The battery of a small multirotor hangs crosswise beneath its centre frame and is changed after every flight. This part holds it there.

- Pack: 36 mm fore and aft, 106 mm across, 28 mm high, 270 g. A 150 g payload may be strapped under it.
- A 2 mm foam pad lies between part and pack; nothing hard may stand out into it.
- Strap: hook-and-loop, 20 × 1.2 mm, round the pack's middle. It must slide out and in with the part fitted.
- Above: a flat plate, which this part lies against.
- Four M3 bolts come from below through part and plate. From the pack's centre, x forward, they are at (−6.5, ±19.9) and (6, ±41.6).
- Load: 4 N hanging, about 20 N in a hard landing.
- Keep it short of the pack's ends, where the leads leave.
- 60 °C in storage; 20 a year.

Everything here is flat, so the tray is a 3 mm ABS plate, 36 mm wide like the pack and 100 mm long. That leaves 3 mm free at each end of the pack.

The strap has to pass between the tray and the plate above. A channel 22 mm wide and 1.4 mm deep crosses the upper face, so the 1.2 mm strap slides through without loosening a bolt. The remaining web is 1.6 mm thick. The pack hangs on it between bolts 40 mm apart: 20 N × 40 mm / 4 = 200 N mm on a section of 36 × 1.6 mm is about 13 MPa, which ABS bears.

The four holes are countersunk from below, which keeps the heads flush and out of the foam. Two windows of 15 × 19 mm save weight beside the outer bolts.

It prints flat with the channel upward, without supports.

CAD program (build123d, mm):

```python
"""Battery tray."""

import math
from build123d import *

M3_CLEAR = 3.4
M3_SINK = 6.8
ARM_ANGLES = (60, -60, 180)
FORK_X = 25  # where the front arms' lines meet
PLATE_T = 3
FRONT_BOLTS = (23, 48)
BATTERY_X, BATTERY = 43, (36, 106, 28)
STRAP_W = 20
TRAY_L = 100
TRAY_WEB = 1.6
CUT = Mode.SUBTRACT
UP = (Align.CENTER, Align.CENTER, Align.MIN)


def polar(radius, angle):
    return Vector(radius * math.cos(math.radians(angle)), radius * math.sin(math.radians(angle)))


def at(origin, z=(0, 0, 1), x=None):
    return Location(Plane(origin, x_dir=x, z_dir=z))


def bore(d, mouth, along, depth, lead_in=0):
    """A round hole in the open part, from its mouth inward."""
    with Locations(at(mouth, along)):
        Cylinder(d / 2, depth, align=UP, mode=CUT)
        if lead_in:
            Cone(d / 2 + lead_in, d / 2, lead_in, align=UP, mode=CUT)


def countersink(mouth, along, depth):
    bore(M3_CLEAR, mouth, along, depth, (M3_SINK - M3_CLEAR) / 2)


FRONT_BOLT_SPOTS = [Vector(FORK_X, 0) + polar(r, a) for a in ARM_ANGLES[:2] for r in FRONT_BOLTS]

with BuildPart() as part:
    with BuildSketch():
        RectangleRounded(BATTERY[0], TRAY_L, 5)
        with Locations([(-6.5, s * 36.5) for s in (1, -1)]):
            RectangleRounded(15, 19, 3, mode=CUT)  # windows
    extrude(amount=PLATE_T)
    with Locations((0, 0, TRAY_WEB)):
        Box(BATTERY[0], STRAP_W + 2, PLATE_T, align=UP, mode=CUT)  # way for the strap
    for p in FRONT_BOLT_SPOTS:
        countersink(p - (BATTERY_X, 0, 0), (0, 0, 1), PLATE_T)

result = part.part
```
